In the side-brush gearbox of a robot vacuum cleaner, this middle gear turns at about 660 rpm on a fixed 2 mm steel pin, greased, between a seat and a cover 8.2 mm above it. Heights are from the seat: on one side, 11.5 mm away, it drives a 36-tooth nylon wheel at 0.6 to 2.6 mm; on the other side, also 11.5 mm away, a 10-tooth nylon pinion at 2.6 to 5.6 mm drives it, and above that pinion its own wheel, 18.6 mm across, fills 5.6 to 7.6 mm. All teeth are module 0.5 at 20 degrees, each step is 3.6:1, the driven wheel takes 9 mN m and 50 when the brush stalls, and 400,000 gears are needed a year.

Both neighbours are nylon, so I mould this gear in acetal. It combines a 10-tooth pinion, 3 mm long, with a 36-tooth wheel, 2 mm thick, in one piece. A stalled brush puts 50 / 9 = 5.6 N on the pinion's teeth. Ten standard teeth would be undercut, so the pinion's profile is shifted out by 0.35 module and the wheel's in by as much, which keeps the 11.5 mm centres.

A hub above the wheel brings the length to 7.8 mm, leaving 0.4 mm of end play under the cover, so the gear can't climb out of mesh. The hub is only 3.8 mm across because the neighbour's large wheel comes within 2.2 mm of the pin's axis; 0.3 mm stays free. The bore is 2.15 mm for running. The wheel is thinned by 0.6 mm inside its rim.

CAD program (build123d, mm):

```python
"""Second gear."""

from functools import cache
from math import acos, cos, pi, radians, sin, tan
from build123d import *

DRAFT = 1.0
RIB_DRAFT = 0.6
RUNNING = 2.15
MODULE, PRESSURE, SHIFT, ADDENDUM, BACKLASH = 0.5, 20, 0.35, 0.9, 0.1
Z_PINION = 10
Z_WHEEL = 36
STEP_L = 3
FACE = 2
BUTT = 0.3
WEB_SINK = 0.6
SECOND_Z = 18.4
FIRST_Z = 20.9
UP = (Align.CENTER, Align.CENTER, Align.MIN)
CUT = Mode.SUBTRACT
CENTRE = [(0, 0)]


def lean(rise, angle=DRAFT):
    return abs(rise) * tan(radians(angle))


def post(places, d, root, tip, mode=Mode.ADD, draft=RIB_DRAFT):
    """Drafted posts along z, d across at the tip."""
    radii = (d / 2 + lean(tip - root, draft), d / 2)
    with Locations(*[(x, y, min(root, tip)) for x, y in places]):
        Cone(*(radii if tip > root else radii[::-1]), abs(tip - root), align=UP, mode=mode)


def bore(places, d, low, high, mouth=0.25, draft=0.0):
    """Bores for shafts, with a lead-in at both ends; d holds at the low end."""
    wide = d / 2 + lean(high - low, draft)
    with BuildSketch(Plane.XZ) as section:
        Polygon((0, low), (d / 2 + mouth, low), (d / 2, low + mouth), (wide, high - mouth), (wide + mouth, high), (0, high), align=None)
    core = revolve(section.sketch, Axis.Z, mode=Mode.PRIVATE)
    with Locations(*places):
        add(core, mode=CUT)


def involute(angle):
    return tan(angle) - angle


def tooth_angle(teeth, shift, r, thinned=BACKLASH / 2):
    """Half the angle that a tooth takes up at the radius r."""
    pitch_r, pressure = MODULE * teeth / 2, radians(PRESSURE)
    thick = MODULE * (pi / 2 + 2 * shift * tan(pressure)) - thinned
    return thick / (2 * pitch_r) + involute(pressure) - involute(acos(min(1, pitch_r * cos(pressure) / r)))


@cache
def gear_outline(teeth):
    """Involute teeth, one of them on +x. Pinions are shifted out and wheels in."""
    shift = SHIFT if teeth == Z_PINION else -SHIFT
    pitch_r = MODULE * teeth / 2
    root, tip = pitch_r + MODULE * (shift - 1.25), pitch_r + MODULE * (shift + ADDENDUM)
    foot = max(pitch_r * cos(radians(PRESSURE)), root + 0.15)

    def flank(r, side):
        angle = side * tooth_angle(teeth, shift, max(r, foot))
        return r * cos(angle), r * sin(angle)

    with BuildSketch() as tooth:
        with BuildLine():
            Polyline(flank(foot, 1), flank(root - 0.3, 1), flank(root - 0.3, -1), flank(foot, -1))
            for side in (-1, 1):
                ThreePointArc(flank(foot, side), flank((foot + tip) / 2, side), flank(tip, side))
            Line(flank(tip, -1), flank(tip, 1))
        make_face()
    with BuildSketch() as s:
        Circle(root)
        with PolarLocations(0, teeth):
            add(tooth.sketch)
    return s.sketch


def teeth_between(teeth, low, high):
    extrude(gear_outline(teeth).moved(Pos(0, 0, low)), high - low, dir=(0, 0, 1))


def webbed_wheel(teeth, low, high):
    """A wheel that is thinned to a web inside its rim."""
    teeth_between(teeth, low, high)
    post(CENTRE, MODULE * teeth - 4.4, high, high - WEB_SINK, CUT, 10)


def compound_gear(hub):
    teeth_between(Z_PINION, 0, STEP_L)
    webbed_wheel(Z_WHEEL, STEP_L, STEP_L + FACE)
    post(CENTRE, 3.8, STEP_L + FACE - WEB_SINK, STEP_L + FACE + hub)
    bore(CENTRE, RUNNING, 0, STEP_L + FACE + hub, 0.2)


with BuildPart() as gear:
    compound_gear(BUTT + FIRST_Z - SECOND_Z)

result = gear.part
```
